- Hangs a drive motor under a load plate and lets its belt be fitted and tensioned.
- Datum: the motor's axis at mid-travel, and its mounting face. The plate's underside is 74 mm above the axis.
- Motor: 80 mm square, 3.3 kg, 137 mm long behind the face; pilot 70 × 3 mm, four M6 screws on a 90 mm circle, entering from the motor's side.
- Travel: 12 mm, square to the axis.
- Plate: M6 threads 7 and 29 mm aside at 43 mm ahead of the face, and 18 mm aside at 67 mm ahead. Two 6 mm pins, 2 and 34 mm aside at 55 mm ahead, stand out 2.5 mm.
- The belt pulls with up to 380 N plus its pretension, along the travel.
- Cables pass on the other side of the axis, above the motor.
- 600 a year.

The belt pulls along the travel, which is in the plane of the upright plate, where sheet is stiffest. An angle of 6 mm S235, laser-cut and bent once, is enough, and 6 mm also gives the motor's M6 screws a full thread.

The upright is 84 mm wide with a 70.3 mm hole for the pilot. Above the motor it narrows to a neck of 48 mm, so the cables pass beside it. The part is tumbled, because they may touch that shoulder.

The foot reaches 77 mm along the plate. Three slots, 6.6 mm wide with 12 mm between their end centres, give the travel.

Slots alone would let the motor skew and the belt climb. A groove 6.05 mm wide and 3 mm deep rides on the two pins; its 0.05 mm of play over 32 mm allows about 0.1°. Slots and groove are milled after bending, measured from the motor's face.

The model, in CadQuery:

```python
"""Motor bracket. Its origin is the middle of the motor's flange; the foot lies under the load plate. y points up, and z ahead of the motor's face."""

import cadquery as cq

M6_CLEAR = 6.6
WALL_TOP = 130
MOTOR_Z = 56
MOTOR_W = 80
MOTOR_PCD = 90
MOTOR_PILOT = (70, 3)
BRACKET_W, BRACKET_T, BRACKET_FOOT = 84, 6, 77
BRACKET_NECK = 48  # the cables pass beside it
BRACKET_TOP = WALL_TOP - MOTOR_Z
FOOT_MIDDLE = (BRACKET_W - BRACKET_NECK) / 2
BRACKET_SLOTS = [(FOOT_MIDDLE + aside, out) for aside, out in ((-11, 43), (11, 43), (0, 67))]
BRACKET_IN, BRACKET_OUT = 10, 2  # slid in, it lets the belt over the pulley's flange with 8 to spare
BRACKET_TRAVEL = BRACKET_IN + BRACKET_OUT
GUIDE_AT = 55
GUIDE_GROOVE = (6.05, 3)  # its play lets the motor yaw by 0.1 degrees


def make_bracket_blank():
    """The motor bracket as it is cut and bent."""
    t, bend = BRACKET_T, 2 * BRACKET_T  # bend: the outside radius
    sheet = (
        cq.Workplane("ZY")
        .moveTo(BRACKET_FOOT, BRACKET_TOP)
        .lineTo(bend, BRACKET_TOP)
        .tangentArcPoint((0, BRACKET_TOP - bend), relative=False)
        .lineTo(0, -BRACKET_W / 2)
        .lineTo(t, -BRACKET_W / 2)
        .lineTo(t, BRACKET_TOP - bend)
        .tangentArcPoint((bend, BRACKET_TOP - t), relative=False)
        .lineTo(BRACKET_FOOT, BRACKET_TOP - t)
        .close()
        .extrude(BRACKET_W / 2, both=True)
    )
    beside_neck = (
        cq.Workplane("XY")
        .box(BRACKET_W, BRACKET_W, BRACKET_FOOT, centered=False)
        .translate((-BRACKET_W / 2 - BRACKET_NECK + BRACKET_W - BRACKET_W / 2, MOTOR_W / 2, 0))
        .edges("|Z")
        .fillet(BRACKET_T / 2)
    )
    # the box's right side lies at the neck's left side
    beside_neck = beside_neck.translate((BRACKET_W / 2 - BRACKET_W + BRACKET_NECK - BRACKET_NECK, 0, 0))
    pilot = cq.Workplane("XY").circle(MOTOR_PILOT[0] / 2 + 0.15).extrude(BRACKET_T)
    return sheet.cut(beside_neck).cut(pilot)


foot = cq.Workplane("XZ", origin=(0, BRACKET_TOP, 0))

result = (
    make_bracket_blank()
    .copyWorkplane(cq.Workplane("XY"))
    .polarArray(MOTOR_PCD / 2, 45, 360, 4)
    .circle(6 / 2)  # M6
    .cutBlind(BRACKET_T)
    .copyWorkplane(foot)
    .pushPoints(BRACKET_SLOTS)
    .slot2D(BRACKET_TRAVEL + M6_CLEAR, M6_CLEAR)
    .cutBlind(BRACKET_T)
    .copyWorkplane(foot)  # groove for the guide pins, parallel to the motor's flange
    .center(FOOT_MIDDLE, GUIDE_AT)
    .rect(BRACKET_NECK, GUIDE_GROOVE[0])
    .cutBlind(GUIDE_GROOVE[1])
)
```
